- Insulates the end of one stator tooth and guides its coil; the rear ones also hold terminals.
- Needed: 120,000 a year, two for each of twelve teeth. One shape for both ends.
- Datum: the stack's end face; radii from the motor axis along the tooth.
- Tooth: 6.5 mm wide from radius 21.6 to 35, with a tip 8.6 mm wide inside that, whose shoulders slope 30° from square across the tooth. A 2 mm locating hole lies at radius 36.5.
- Coil: 0.425 mm enamelled wire, wound under tension between radii 22 and 34.75. It builds up 2.1 mm deep at the inner radius and 5.5 mm at the outer.
- Slot liners, 0.25 mm thick, stand 2 mm above the stack on both sides of the tooth.
- Terminals: two knurled 1 mm pins, 10 mm long, at radius 36.6 and ±5 mm, starting 3 mm above the face.
- A circuit board rests 10 mm above the face.
- Stay within radius 39 and the tooth's 30° sector, and outside the stator's bore, radius 20, where the rotor passes.
- Winding near 110 °C, cut out at 140 °C.

At 120,000 a year, moulding is the only sensible way, and glass-filled PBT of V0 grade stands the winding's heat. The cap parts at the face that lies on the tooth, so one simple two-plate tool makes it.

The wire runs over a bridge 3 mm high with 1 mm edge radii, more than twice its own diameter. The bridge is cored from below to 1.2 mm walls, so it does not sink. A 6 mm inner cheek and a 9 mm outer one keep the coil in place. Wings on the outer cheek spread to 18.4 mm, just inside the sector at radius 35.

Two posts rise to 10 mm and carry the board. Each has a 0.99 mm hole that grips its pin and, from 6.8 mm up, a slot where the wire is wrapped and soldered. With its enamel the wire is about 0.46 mm thick, so the wrapped pin measures 1.92 mm across, and a 1.9 mm slot would be 0.02 mm too tight. The slot is therefore 2.2 mm wide at its floor, which clears the wire by 0.14 mm on each side and still leaves walls of over 0.7 mm at the top of the posts. A tapered peg, 1.9 mm at its root, drops into the tooth's hole.

The model, in CadQuery:

```python
"""Tooth cap. Stands between the cuffs of two liners, which lap it on bridge and cheeks."""

from math import radians, tan
import cadquery as cq

TOOTH_W = 6.5
SHOULDER_X = 21.6
SHOULDER_ANGLE = 30
YOKE_X = 35
PEG_X = 36.5
FILM = 0.25
COIL_X = (22, YOKE_X - FILM)
CAP_WALL, CAP_BRIDGE, CAP_R, CAP_H, CAP_BACK = 1.2, 3, 1, 10, 38.2
CAP_INNER, CAP_WINGS = (8, 6), (18.4, 5)  # width and height
POST_W, POST_SLOT, POST_FLOOR, PEG = 4.2, 2.2, 6.8, (1.9, 3)  # the slot clears the wrapped pin, 1.92 across with the wire's enamel
PIN_D = 1
PIN_GRIP = 0.01
PIN_AT = (36.6, 5)
PIN_Z = 3


def slope(angle):
    return tan(radians(angle))


def mirrored(half):
    return half + [(x, -y) for x, y in reversed(half)]


y, cheek_x, (inner_w, inner_h) = TOOTH_W / 2, SHOULDER_X - CAP_WALL, CAP_INNER
pins = [(PIN_AT[0], PIN_AT[1]), (PIN_AT[0], -PIN_AT[1])]

# The rounded bridge that the wire runs over, and the inner cheek, which follows the tooth's tip
cap = (
    cq.Workplane("XY", origin=(SHOULDER_X, 0, 0))
    .box(YOKE_X + 0.5 - SHOULDER_X, TOOTH_W, CAP_BRIDGE, centered=(False, True, False))
    .edges("|X and >Z")
    .fillet(CAP_R)
)
cheek = mirrored([(COIL_X[0], y), (SHOULDER_X, y), (SHOULDER_X - (inner_w / 2 - y) * slope(SHOULDER_ANGLE), inner_w / 2), (cheek_x, inner_w / 2)])
cap = cap.union(cq.Workplane("XY").polyline(cheek).close().extrude(inner_h, taper=1))

# Outer cheek, its wings, sole and two terminal posts
for x1, place, width, height in (
    (YOKE_X + CAP_WALL, 0, 2 * PIN_AT[1], CAP_H - 1),
    (YOKE_X + CAP_WALL, 0, *CAP_WINGS),
    (CAP_BACK, 0, 2 * PIN_AT[1], CAP_WALL),
    *[(CAP_BACK, side * PIN_AT[1], POST_W, CAP_H) for side in (1, -1)],
):
    cap = cap.union(
        cq.Workplane("XY")
        .center((YOKE_X + x1) / 2, place)
        .rect(x1 - YOKE_X, width)
        .extrude(height, taper=1)
    )

# The bridge is cored from below
core = cq.Sketch().rect(YOKE_X - COIL_X[0] - CAP_WALL, TOOTH_W - 2 * CAP_WALL).vertices().fillet(0.5)
cap = cap.cut(
    cq.Workplane("XY", origin=((COIL_X[0] + YOKE_X) / 2, 0, 0))
    .placeSketch(core)
    .extrude(CAP_BRIDGE - CAP_WALL, taper=1)
)
for pin in pins:
    cap = cap.cut(
        cq.Workplane("XY", origin=(*pin, POST_FLOOR))
        .rect(2 * POST_W, POST_SLOT)
        .extrude(CAP_H, taper=-1)
    )
cap = cap.cut(
    cq.Workplane("XY", origin=(0, 0, PIN_Z))
    .pushPoints(pins)
    .circle((PIN_D - PIN_GRIP) / 2)
    .extrude(POST_FLOOR - PIN_Z)
)
peg = cq.Solid.makeCone(PEG[0] / 2 - 0.05, PEG[0] / 2, PEG[1], pnt=cq.Vector(PEG_X, 0, -PEG[1]))
cap = cap.union(cq.Workplane(obj=peg))

result = cap
```
